This is the left rear corner post of a glazed display case, 1,030 mm high. Measure forward from its rear face, inward from its outer face, and up.

- Side rails, 25 mm thick, meet its front edge 70 mm forward, at 0 to 65 and 908 to 1,030 mm up. Dowel holes: 12.5 mm in; 20, 39, 934 and 1,010 mm up.
- Side pane between them: 3 mm, lapping 6.5 mm behind the frame, with 1 mm of silicone and a 9 mm strip inside.
- Rear rails meet the inner face. Dowel holes: 14 mm forward; 18, 42, 988 and 1,012 mm up.
- Back: 3 mm, its edge 5.5 mm in; screws 12 mm in, at each sixth of the height.
- Mirror: 3 mm, 1.5 mm in front of the back, its edge 20.5 mm in.
- Two shelves: 5 mm pins 48 mm forward, 340 and 660 mm up, each movable by 32 mm.
- Load: 45 N a pin.
- 400 a year.

One post has to hold a pane, a mirror, a back and two shelves. Solid cherry, 70 × 25 mm, takes all of them, and most of the shape can be moulded along the full length.

The rear edge has two steps. The first, 3 mm deep, lets the back in flush and leaves 5 mm of wood to hide its edge. The second is 4.5 mm deeper and 6 mm wide; it takes the mirror and its 1.5 mm of room, so the back closes on wood and not on glass.

The pane's rebate, 8 mm wide and 13 mm deep, must stop just past the rails' edges. It is routed afterwards, from 57 to 916 mm, with 3 mm corners left by the cutter.

Dowel holes are 8 mm wide and 15 mm deep. Each shelf has three pin holes at 32 mm pitch, 11.5 mm deep, so they stop inside the wood. Five 2.1 mm pilots guide the back's screws.

The model, in FreeCAD:

```python
"""Hutch rear post left."""

import FreeCAD as App
import Part
from FreeCAD import Vector

TOP_Z = 855
HUTCH_H = 1030
BOARD = 22  # floors, top, rails and what stands between the doors
BACK_T = 3
SIDE_T, POST = 25, 70  # side frames
SIDE_RAIL, SIDE_HEAD = 65, 122  # their rails; the wide one stands behind the crown
BACK_LAP, MIRROR_LAP = 20, 6
ARRIS = 1.5  # rounded edges
CUTTER_R = 3  # corners of routed recesses
HUTCH_Z = TOP_Z + BOARD
GLASS_T = 3
PAD_ROOM = 1.5
REBATE_W, REBATE_D = 8, 13
MIRROR_DEEP = GLASS_T + PAD_ROOM
SHELF_Z = (1220, 1540)
PIN_D = 5
PIN_UP = 3
PIN_IN = 48
PIN_PITCH = 32
DOWEL_D = 8
DOWEL_IN = 14
FACE_HOLE = DOWEL_IN + 1
REAR_DOWELS = (18, 42)
BACK_SCREW_IN = 12
BACK_SCREWS_Z = [HUTCH_H * k / 6 for k in range(1, 6)]
PILOT = 2.1

FOR_BACK = [(BACK_T, SIDE_T - BACK_LAP), (0, SIDE_T - BACK_LAP), (0, 0)]
FOR_MIRROR = [(BACK_T + MIRROR_DEEP, SIDE_T), (BACK_T + MIRROR_DEEP, SIDE_T - MIRROR_LAP), (BACK_T, SIDE_T - MIRROR_LAP)]
HUTCH_REAR_POST = [(POST, 0), (POST, SIDE_T), *FOR_MIRROR, *FOR_BACK]


def rail_dowels(w):
    return 20, w - 26


def pin_holes(heights, rows=(PIN_IN,)):
    """Three holes in each row for a shelf at each of these heights."""
    return [(x, z - PIN_UP + k * PIN_PITCH) for x in rows for z in heights for k in (-1, 0, 1)]


def rebate(x, t, z):
    """The stopped glass rebate in a stile's inner edge at x, along the light from z[0] to z[1]."""
    low, high = z[0] - REBATE_W, z[1] + REBATE_W
    box = Part.makeBox(REBATE_W, REBATE_D, high - low)
    corners = [
        e for e in box.Edges
        if all(abs(v.X) < 1e-6 for v in e.Vertexes)
        and abs(e.Vertexes[0].Z - e.Vertexes[-1].Z) < 1e-6
    ]
    box = box.makeFillet(CUTTER_R, corners)
    return box.translated(Vector(x - REBATE_W, t - REBATE_D, low))


heights = [*rail_dowels(SIDE_RAIL), *[HUTCH_H - z for z in rail_dowels(SIDE_HEAD)]]

outline = [Vector(x, y, 0) for x, y in HUTCH_REAR_POST]
post = Part.Face(Part.makePolygon(outline + outline[:1])).extrude(Vector(0, 0, HUTCH_H))
arris = [
    e for e in post.Edges
    if all(abs(v.X - POST) < 1e-6 and abs(v.Y) < 1e-6 for v in e.Vertexes)
]
post = post.makeFillet(ARRIS, arris)

cutters = [rebate(POST, SIDE_T, (SIDE_RAIL, HUTCH_H - SIDE_HEAD))]
for z in heights:
    cutters.append(Part.makeCylinder(DOWEL_D / 2, FACE_HOLE, Vector(POST, SIDE_T / 2, z), Vector(-1, 0, 0)))
for x, z in pin_holes([z - HUTCH_Z for z in SHELF_Z]):
    cutters.append(Part.makeCylinder(PIN_D / 2, 11.5, Vector(x, SIDE_T, z), Vector(0, -1, 0)))
for d in REAR_DOWELS:
    for z in (d, HUTCH_H - d):
        cutters.append(
            Part.makeCylinder(DOWEL_D / 2, FACE_HOLE, Vector(BACK_T + BOARD / 2, SIDE_T, z), Vector(0, -1, 0))
        )
for z in BACK_SCREWS_Z:
    cutters.append(Part.makeCylinder(PILOT / 2, 14, Vector(BACK_T, BACK_SCREW_IN, z), Vector(1, 0, 0)))

result = post.cut(cutters).removeSplitter()
Part.show(result)
```
